The outer tub of a tabletop UV-C box holds a hot metal chamber (15 W) and takes the carrying load. Millimetres from the box's centre; z from the table, y to the rear.

- Top edge: z 116, 254 x 280, sides bowed R800, corners R60.
- Chamber flange: underside z 105.6, held by 2.9 screws from below at (±106, ±60). Two more enter from behind at x ±38, z 103.
- Handle: axis y 0, z 99; 45 N a side. Pivots 8 across, flat 3 below centre, end at x ±126. Arms' inner faces x ±130. Each arm's 50° lug, 2.5 high, swings from 20° below level at the rear to upright.
- Release button: 23.4 across, z 88, front; travels 2.2 on wings 34 x 3.
- Circuit board: underside z 10.5, 2.2 screws at (±44, 68), (±17, 105). Buzzer at (0, 79). USB-C mouth y 113, z 13.7; plug 13 x 7.
- Feet: 14 across, 4 high, at (±62, -78), (±62, 112).
- 20,000 a year, unpainted.

The tub must locate many things and need no paint, so at 20,000 a year it is one ABS moulding with 2.5 mm walls. The sides lean 4.5° for release and run into a 34 mm bottom radius.

Four hollow towers reach up to the chamber's flange. Their 7.5 mm bores admit the screw heads from below and keep the plastic thin. The flat floor ends about 100 mm behind the centre, so the rear feet, at 112 mm, get hollow bosses.

A pad on each side takes the handle's pivot in a D-shaped socket, which stops it turning. The pad's two ends are 160° apart: 50° for the lug and 110° of swing.

Three ribs carry the button's hole on to about 5 mm behind its face, so that an off-centre push tilts the button less. Two more ribs support its wings.

Eleven slots in the floor and eleven in the back let air rise past the chamber. Slides form the side openings.

The part in FreeCAD (millimetres):

```python
"""Shell."""

import FreeCAD as App
import Part
from FreeCAD import Vector
from math import cos, hypot, radians, sin, sqrt, tan

WIDTH, DEPTH, BOW, CORNER = 254, 280, 800, 60
BOTTOM = 3.5
SEAM = 116
TAPER, BELLY, EDGE = 4.5, 34, 0.4
WALL = 2.5
THIN = 2
DRAFT = 0.5
PLAY = 0.3
FEET, FOOT_D, FOOT_H = [(x, y) for y in (-78, 112) for x in (-62, 62)], 14, 4  # the rear pair stands on bosses, against the open lid's weight
FOOT_BOSS, FOOT_BOSS_TOP = 18.5, 20
FLANGE = 106.5
LINER_T = 0.91
UNDER_FLANGE = FLANGE - LINER_T
CLEAR = 3.4
BOSS = 6.5
TOWERS, TOWER_BORE = [(x, y) for x in (-106, 106) for y in (-60, 60)], 7.5
TAB_X = 38
TAB_Z = 103
TAB_SEAT = 137.5
BOARD_T = 1.6
DRIVER_SIZE, DRIVER_Y, DRIVER_Z, BUZZER_Y = (100, 50), 87, 10.5, -8
DRIVER_SCREWS = [(-44, -19), (44, -19), (-17, 18), (17, 18)]
DRIVER_PILOT = 1.8
USB_Y, USB_Z = DRIVER_Y + DRIVER_SIZE[1] / 2 + 1.1, DRIVER_Z + BOARD_T + 1.6
BUTTON_D, BUTTON_Z = 23.5, 88
BUTTON_Y = -DEPTH / 2 + (SEAM - BUTTON_Z) * tan(radians(TAPER))
WING_T = 3
WING_PLAY = 0.2
COLLAR, COLLAR_RIBS = 5.3, (-8, 0, 8)  # ribs that carry the button's hole on behind the wall
LATCH_Y = -125
HANDLE_X, STRAP_T, STRAP_W, PIVOT_Z, DROOP = 134.5, 4.5, 22, 99, 20
PIVOT_D = 8
SOCKET_X = 126
PIVOT_SEAT = 122.8
HUB_X, PIVOT_FLAT, LUG = HANDLE_X - STRAP_T, 3, 25  # the lug's half angle
SIDES = (-1, 1)


def plan(inset, z):
    """The box's outline, inset from the seam: four bowed sides with round corners, at height z."""
    bow, corner = BOW - inset, CORNER - inset
    side, end = WIDTH / 2 - BOW, DEPTH / 2 - BOW  # centres of the right and rear bows
    reach = BOW - CORNER
    rise = sqrt((reach / hypot(side, end)) ** 2 - 0.25)
    cx, cy = side / 2 - end * rise, end / 2 - side * rise  # centre of the round corner
    x1, y1 = side + (cx - side) * bow / reach, cy * bow / reach
    x2, y2 = cx * bow / reach, end + (cy - end) * bow / reach
    mx, my = cx + corner * sqrt(0.5), cy + corner * sqrt(0.5)
    half_width, half_depth = WIDTH / 2 - inset, DEPTH / 2 - inset
    points = [
        Vector(x, y, z)
        for x, y in (
            (x1, -y1),
            (half_width, 0), (x1, y1),
            (mx, my), (x2, y2),
            (0, half_depth), (-x2, y2),
            (-mx, my), (-x1, y1),
            (-half_width, 0), (-x1, -y1),
            (-mx, -my), (-x2, -y2),
            (0, -half_depth), (x2, -y2),
            (mx, -my), (x1, -y1),
        )
    ]
    return Part.Wire([Part.Arc(*points[i:i + 3]).toShape() for i in range(0, 16, 2)])


def rib(x, y, w, d, root, tip):
    """A block, w x d at its root, drafted toward its tip."""
    high = tip - root
    inset = high * tan(radians(DRAFT))
    block = Part.makeWedge(
        -w / 2, 0, -d / 2, -d / 2 + inset, -w / 2 + inset,
        w / 2, high, d / 2, d / 2 - inset, w / 2 - inset,
    )
    return block.rotated(Vector(0, 0, 0), Vector(1, 0, 0), 90).translated(Vector(x, y, root))


def post(x, y, d, root, tip, draft=DRAFT):
    """A round boss, d across at its tip."""
    high = abs(tip - root)
    return Part.makeCone(
        d / 2 + high * tan(radians(draft)), d / 2, high, Vector(x, y, root), Vector(0, 0, tip - root)
    )


def rod(d, start, end):
    way = Vector(*end) - Vector(*start)
    return Part.makeCylinder(d / 2, way.Length, Vector(*start), way)


def sector(x, inner, outer, start, end, length):
    """Part of a ring about the x axis, drafted along its length; angles run from +y toward +z."""

    def at(r, angle):
        return Vector(0, r * cos(radians(angle)), r * sin(radians(angle)))

    inset = abs(length) * tan(radians(DRAFT))
    (x1, inset1), (x2, inset2) = sorted([(x, 0), (x + length, inset)])
    foot, axis = Vector(x1, 0, 0), Vector(1, 0, 0)
    ring = Part.makeCone(outer - inset1, outer - inset2, x2 - x1, foot, axis)
    ring = ring.cut(Part.makeCone(inner + inset1, inner + inset2, x2 - x1, foot, axis))

    # a fan wider than the ring; sliding it along its middle drafts both ends
    middle = (start + end) / 2
    rim = [at(2 * outer, start + (end - start) * i / 3) for i in range(4)]
    fan = Part.Face(Part.makePolygon([Vector(0, 0, 0)] + rim + [Vector(0, 0, 0)]))
    slide = at(inset / sin(radians((end - start) / 2)), middle)
    wedge = fan.extrude(slide + Vector(length, 0, 0)).translated(Vector(x, 0, 0))
    return ring.common(wedge)


def slots(count, spacing, centre, along, length, way):
    """A row of slots side by side in x, 2.5 wide."""
    side = Vector(1.25, 0, 0)
    end, nose = along * (length / 2 - 1.25), along * (length / 2)
    row = []
    for i in range(count):
        c = centre + Vector((i - (count - 1) / 2) * spacing, 0, 0)
        outline = Part.Wire([
            Part.Arc(c + end + side, c + nose, c + end - side).toShape(),
            Part.LineSegment(c + end - side, c - end - side).toShape(),
            Part.Arc(c - end - side, c - nose, c - end + side).toShape(),
            Part.LineSegment(c - end + side, c + end + side).toShape(),
        ])
        row.append(Part.Face(outline).extrude(way))
    return row


def tub(inset):
    """The shell's form, inset from its outside."""
    bottom = BOTTOM + inset
    lean = (SEAM - bottom) * tan(radians(TAPER))
    form = Part.makeLoft([plan(inset + lean, bottom), plan(inset, SEAM)], True, True)
    base = min(form.Faces, key=lambda face: face.CenterOfMass.z)
    return form.makeFillet(BELLY - inset, base.Edges)


def mouth_outline(inset, y):
    """The USB-C mouth, 15.5 x 9.5 with round corners, at depth y."""
    r = 3 - inset
    corners = []
    for i, (cx, cz) in enumerate([(4.75, 1.75), (-4.75, 1.75), (-4.75, -1.75), (4.75, -1.75)]):
        angles = [radians(90 * i + step) for step in (0, 45, 90)]
        corners.append([Vector(cx + r * cos(a), y, USB_Z + cz + r * sin(a)) for a in angles])
    edges = []
    for i, corner in enumerate(corners):
        edges.append(Part.Arc(*corner).toShape())
        edges.append(Part.LineSegment(corner[2], corners[(i + 1) % 4][0]).toShape())
    return Part.Wire(edges)


def rear_openings():
    """Air outlet, screw holes, and the USB-C mouth with its 15 x 9 room for the plug."""
    rear = DEPTH / 2 + 5
    openings = slots(11, 7, Vector(0, rear, 80), Vector(0, 0, 1), 22, Vector(0, -12, 0))
    for x in (-TAB_X, TAB_X):
        hole = rod(CLEAR, (x, rear, TAB_Z), (x, rear - 12, TAB_Z))
        openings.append(hole.fuse(rod(BOSS, (x, TAB_SEAT, TAB_Z), (x, rear, TAB_Z))))
    deep = DEPTH / 2 + 4.9 - USB_Y
    mouth = Part.makeLoft(
        [mouth_outline(0, rear), mouth_outline(deep * tan(radians(DRAFT)), rear - deep)], True, True
    )
    plug = Part.makeBox(9.8, 4, 4.2, Vector(-4.9, USB_Y - 2, USB_Z - 2.1))
    along_y = [e for e in plug.Edges if abs(e.Vertexes[0].Y - e.Vertexes[1].Y) > 1]
    plug = plug.makeFillet(1.2, along_y)
    openings.append(mouth.fuse(plug))
    return openings


floor = BOTTOM + WALL
middle_skin = tub(WALL / 2)

inner = []
for x, y in TOWERS:
    inner.append(post(x, y, TOWER_BORE + 3.2, BOTTOM, UNDER_FLANGE, 1))
    inner.append(rib(x * 1.1, y, 18, 2, 15, 60))
for x, y in DRIVER_SCREWS:
    inner.append(post(x, DRIVER_Y + y, BOSS, BOTTOM, DRIVER_Z))
for side in SIDES:  # ribs that carry the button's wings and guide its skirt, seats for the pivot screws
    inner.append(rib(side * (BUTTON_D / 2 + 0.9), LATCH_Y - 6, 2.4, 25, 10, BUTTON_Z - WING_T / 2 - WING_PLAY / 2))
    inner.append(rib(side * (PIVOT_SEAT + 2.9), 0, 6, 8, PIVOT_Z - 12, PIVOT_Z + 4))
for x in COLLAR_RIBS:
    inner.append(rib(x, BUTTON_Y, 2.2, 2 * COLLAR, 45, BUTTON_Z + 16))
inner.append(rib(0, USB_Y + 9, 19, 20, BOTTOM, USB_Z + 6.5))
inner = inner[0].multiFuse(inner[1:]).common(middle_skin)

shell = tub(0)
top = max(shell.Faces, key=lambda face: face.CenterOfMass.z)
shell = shell.makeChamfer(EDGE, top.Edges).cut(tub(WALL)).fuse(inner)
for x, y in FEET[2:]:
    shell = shell.fuse(post(x, y, FOOT_BOSS, FOOT_BOSS_TOP, BOTTOM, 2).cut(middle_skin))
    shell = shell.cut(post(x, y, FOOT_BOSS - 2 * THIN, FOOT_BOSS_TOP, floor, 2))

# bearing pad; its ends stop the handle's lug
pad = sector(PIVOT_SEAT + 1, 5, STRAP_W / 2, 90 + LUG, 360 - DROOP - LUG, HUB_X - PIVOT_SEAT - 1.1)
pad = pad.cut(sector(HUB_X, 5.5, STRAP_W / 2 - THIN, 110 + LUG, 340 - DROOP - LUG, -7))
hub = post(0, 0, PIVOT_D + 4, PIVOT_SEAT + 1, HUB_X - 0.1)
hub = hub.rotated(Vector(0, 0, 0), Vector(0, 0, 1), 35)  # hides the cone's seam in the pad's end wall
hub = hub.rotated(Vector(0, 0, 0), Vector(0, 1, 0), 90)
pad = pad.fuse(hub).removeSplitter()
right = pad.translated(Vector(0, 0, PIVOT_Z)).cut(middle_skin)
shell = shell.fuse(right).fuse(right.mirror(Vector(0, 0, 0), Vector(1, 0, 0)))

above_flat = Part.makeBox(
    3 * HANDLE_X, 2 * PIVOT_D, 2 * PIVOT_D,
    Vector(-1.5 * HANDLE_X, -PIVOT_D, PIVOT_Z - PIVOT_FLAT - PLAY / 2),
)
socket = rod(PIVOT_D + PLAY, (HANDLE_X, 0, PIVOT_Z), (SOCKET_X, 0, PIVOT_Z)).common(above_flat)
shell = shell.cut(socket).cut(socket.mirror(Vector(0, 0, 0), Vector(1, 0, 0)))
for side in SIDES:
    shell = shell.cut(rod(CLEAR, (side * 120, 0, PIVOT_Z), (side * HANDLE_X, 0, PIVOT_Z)))
shell = shell.cut(rod(BUTTON_D + 2 * PLAY, (0, BUTTON_Y + COLLAR + 1, BUTTON_Z), (0, -DEPTH, BUTTON_Z)))
shell = shell.cut(rear_openings())
for x, y in TOWERS:
    shell = shell.cut(post(x, y, TOWER_BORE, 0, UNDER_FLANGE - THIN, 1))
    shell = shell.cut(rod(CLEAR, (x, y, 100), (x, y, FLANGE)))
for x, y in DRIVER_SCREWS:
    shell = shell.cut(rod(DRIVER_PILOT, (x, DRIVER_Y + y, DRIVER_Z), (x, DRIVER_Y + y, DRIVER_Z - 5.5)))
for x, y in FEET:
    shell = shell.cut(rod(FOOT_D + 1, (x, y, BOTTOM), (x, y, FOOT_H)))
# air inlet
shell = shell.cut(
    slots(11, 7, Vector(0, -55, BOTTOM), Vector(0, 1, 0), 30, Vector(0, 0, floor - BOTTOM))
)
# under the buzzer
shell = shell.cut(
    slots(3, 5, Vector(0, DRIVER_Y + BUZZER_Y, BOTTOM), Vector(0, 1, 0), 12, Vector(0, 0, floor - BOTTOM))
)

result = shell
Part.show(result)
```
